- Job: one blade of a two-blade, anticlockwise lifting propeller, 914 mm in diameter with 381 mm pitch, for a cargo drone.
- Pivot: it folds by hand up to 93° each way about a bolt parallel to the shaft and 42 mm from it.
- Bush: a metal bush sits in the root, 22 mm in diameter and 8.2 mm long, bored 8.03 mm, with a groove 20 mm in diameter and 2.5 mm wide round its middle. Nylon washers of 25 mm press on its ends.
- Neighbour: the hub's centre block has a flat face 27.5 mm from the pivot.
- Duty: 2,600 rpm in hover, 3,700 at most, with up to 130 N of lift a blade.
- Surroundings: rain, dust, -10 to 45 °C.
- Balance: the blades are matched in pairs.
- Quantity: 360 a year. The shop can't laminate carbon fibre.

With carbon ruled out, the blade needs a stiff plastic that repeats closely from shot to shot. I choose nylon with 30% glass, injection moulded round the bush and gated at the root so that the fibres run along the blade.

A blade of about 0.14 kg pulls an estimated 3.9 kN at 3,700 rpm. The root is a round eye, 54 x 6 mm. Beside the bush it keeps (54 - 22) x 6 = 192 mm², so 20 MPa from the pull alone. Its 27 mm radius turns past the hub's block with 0.5 mm to spare. Nylon flows into the bush's groove and keys it.

Lift bends the root as well. The pull holds the blade nearly straight, so the 130 N has a lever of only about √(6,000 MPa x 550 mm⁴ / 3,900 N) = 29 mm. That makes 3.8 N·m, and over 32 x 6² / 6 = 192 mm³ another 20 MPa, so 40 MPa in all. At the bush's edge the pull's share peaks at about three times its average, which brings the sum to some 80 MPa. Damp nylon with 30% glass breaks at about 110 MPa at 23 °C, and sooner at 45 °C. The margin is thin, so a whirl test above 3,700 rpm, with damp blades at 45 °C, must prove the root before the blade flies.

From the eye an oval neck grows into an aerofoil, 83 mm wide at 95 mm from the pivot and 13 mm at the tip. The angle falls from 21.5° to 7.5°. The section is thickest near a quarter of its chord, which keeps the mass forward against flutter; a whirl test must prove that. The trailing edge is left blunt so that it fills.

CAD program (build123d, mm):

```python
"""Blade ccw."""

import functools
import math
from build123d import *

ROOT_D = 54
ROOT_T = 6
BLADE_ROWS = ((0, 26, -26, 0, 5.8), (15, 26, -26, 0, 5.8), (30, 26, -26, 0.5, 5.9), (41, 26.5, -28.5, 4, 6), (53, 27.5, -34, 10, 5.9), (72, 29.5, -45, 18, 5.6), (95, 31, -52, 21.5, 5.3),
              (130, 31, -49, 20, 5.3), (180, 28, -42, 16.5, 5.3), (240, 24, -35, 13, 5.1), (300, 20, -28, 10.5, 4.3), (350, 16, -21, 9, 3.3), (391, 11, -15, 8, 2.3), (415, 3, -10, 7.5, 1.8))
FOIL_FROM, FOIL_TO, CAMBER, NOSE_BIAS, BLUNT = 30, 95, 0.045, 1.45, 0.6  # the oval neck runs into an aerofoil that is thickest at a quarter of its chord; its trailing edge is blunt enough to fill
BUSH_D, BUSH_L, BUSH_BORE, BUSH_GROOVE = 22, 8.2, 8.03, (20, 2.5)  # moulded into the root


def turned(*corners):
    """The half section of a round piece, from corners (radius, height) or (radius, height, chamfer)."""
    with BuildSketch() as section:
        Polygon(*[corner[:2] for corner in corners], align=None)
        for r, z, *size in corners:
            if size:
                chamfer(section.vertices().sort_by_distance((r, z, 0))[0], size[0])
    return Plane.XZ * section.sketch


def blade_skins(station, lead, trail, angle, thickness):
    """The upper and the lower line of one aerofoil section, from the leading to the trailing edge."""
    foil = min(1, max(0, station - FOIL_FROM) / (FOIL_TO - FOIL_FROM))
    camber = CAMBER * (lead - trail) * foil
    half = lambda u: thickness * math.sqrt(u * (1 - u)) * (1 + foil * (NOSE_BIAS * (0.5 - u) + BLUNT * u**16))
    chords = [(1 - math.cos(math.pi * k / 10)) / 2 for k in range(11)]
    skins = []
    for side in (1, -1):
        points = [Vector(station, y := lead + (trail - lead) * u, y * math.tan(math.radians(angle)) + 4 * camber * u * (1 - u) + side * half(u)) for u in chords]
        skins.append(Edge.make_spline(points, parameters=list(range(11))))
    return skins


def blade_root():
    with BuildPart() as part:
        revolve(turned((0, -ROOT_T / 2), (ROOT_D / 2, -ROOT_T / 2, 1.6), (ROOT_D / 2, ROOT_T / 2, 1.6), (0, ROOT_T / 2)))
    return part.part


def bush_section():
    r, bore, end, (neck, width) = BUSH_D / 2, BUSH_BORE / 2, BUSH_L / 2, BUSH_GROOVE
    return turned((bore, -end), (r, -end), (r, -width / 2), (neck / 2, -width / 2), (neck / 2, width / 2), (r, width / 2), (r, end), (bore, end))


@functools.cache
def make_blade_ccw():
    with BuildPart() as part:
        add(Solid.make_loft([Wire(blade_skins(*row)) for row in BLADE_ROWS]))
        add(blade_root())
        revolve(bush_section(), mode=Mode.SUBTRACT)
        Hole(BUSH_BORE / 2)
    return part.part


result = make_blade_ccw()
```
